A frame at each end of a quadcopter's body holds its Raspberry Pi Zero and offers fixing points above it. Design one frame to serve both ends; that makes ten a year.

Datum: the tray's top face, midway between the two fixing points; x points outward, z up.

- Tray: 2.5 mm screws come up at (0, ±12.5) and reach z = 8.4.
- Hub and deck: their ends stand at x = -3.8, up to z = 13. A tongue 17.4 mm wide reaches x = 0.2, up to z = 10.
- Computer: underside at z = 26, end at x = -4, holes at (-7.5, ±11.5) for 2.2 × 6 mm screws through a 1.4 mm board. Its tallest part reaches z = 30.7. The memory card slides out along x just above the board: 11 mm wide, its outer edge up to 8 mm off centre.
- A cable connector, 9.9 × 4.8 mm, must pass outward below the computer.
- Later sensors, up to 15 g, bolt on above at y = ±12.5, at least 12 mm clear of the computer.

Two posts 7 mm square rise 44.5 mm, which leaves 13.8 mm above the computer's tallest part. Each end has a 2.1 mm pilot hole 11 mm deep, with 2.45 mm of wall around it.

Two bars join the posts on their outer side, 3 mm thick, so that the hub's tongue fits behind the lower one. Between the bars is a window 18 mm wide and 13 mm high, ample for the connector. The upper bar stops level with the computer's underside, so the card slides out over it.

Tabs reach 7 mm inward under the computer's holes. They are 4.6 mm thick, exactly the screw length left below the board and just over two screw diameters.

The frame is PETG, printed lying on its outer face. The layers then run along the posts, which would snap between layers if printed upright. The tabs are built up across their length; they carry only a few grams each.

The model, in FreeCAD:

```python
"""Post frame. Two posts on two cross bars, with the tabs that carry the computer toward -x. The top screws are for add-ons."""

import FreeCAD as App
import Part
from FreeCAD import Vector

ARM_Z = 81  # height of the arms' axes
CSK_HEAD = 5
CSK_PILOT = 2.1
CSK_SHORT = 10
CSK_PROUD = 0.6
PAN_PILOT = 1.8
BODY_L = 80
BODY_W = 32
POST = 7
POST_X, POST_Y = (BODY_L - POST) / 2, (BODY_W - POST) / 2
POST_H, POST_BAR_T = 44.5, 3
HUB_H, HUB_AXIS = 10, 4
HUB_Z = ARM_Z - HUB_AXIS
TAB_L, TAB_W = 7, 6
TAB_T = 4.6  # for two diameters of thread
PI_HOLES = (58, 23)
PI_Z = 103
CSK_SEAT = CSK_HEAD - 2 * CSK_PROUD  # countersink under a head that stands proud
CSK_DEPTH = CSK_SHORT + 1
TAB_TOP = PI_Z - HUB_Z
TAB_HOLE_X = PI_HOLES[0] / 2 - POST_X

solids = []
for side in (-1, 1):
    solids.append(Part.makeBox(POST, POST, POST_H, Vector(-POST / 2, side * POST_Y - POST / 2, 0)))
bar_x = POST / 2 - POST_BAR_T
solids.append(Part.makeBox(POST_BAR_T, 2 * POST_Y, HUB_H, Vector(bar_x, -POST_Y, 0)))
solids.append(Part.makeBox(POST_BAR_T, 2 * POST_Y, POST_BAR_T, Vector(bar_x, -POST_Y, TAB_TOP - POST_BAR_T)))  # wires and plugs pass between the two bars
tab_x = -POST / 2 - TAB_L
tab_y = POST_Y - (POST - TAB_W) / 2
for side in (-1, 1):
    solids.append(Part.makeBox(TAB_L, TAB_W, TAB_T, Vector(tab_x, side * tab_y - TAB_W / 2, TAB_TOP - TAB_T)))
frame = solids[0].multiFuse(solids[1:]).removeSplitter()

tab_corners = [e for e in frame.Edges if e.CenterOfMass.x < tab_x + 0.01 and e.BoundBox.ZLength > TAB_T / 2]
frame = frame.makeChamfer(1, tab_corners)

holes = []
down = Vector(0, 0, -1)
for side in (-1, 1):
    holes.append(Part.makeCylinder(PAN_PILOT / 2, TAB_T, Vector(TAB_HOLE_X, side * PI_HOLES[1] / 2, TAB_TOP), down))
    top = Vector(0, side * POST_Y, POST_H)
    holes.append(Part.makeCylinder(CSK_PILOT / 2, CSK_DEPTH, Vector(0, side * POST_Y, 0)))
    holes.append(Part.makeCylinder(CSK_PILOT / 2, CSK_DEPTH, top, down))
    holes.append(Part.makeCone(CSK_SEAT / 2, CSK_PILOT / 2, (CSK_SEAT - CSK_PILOT) / 2, top, down))
for hole in holes:
    frame = frame.cut(hole)

result = frame.removeSplitter()
Part.show(result)
```
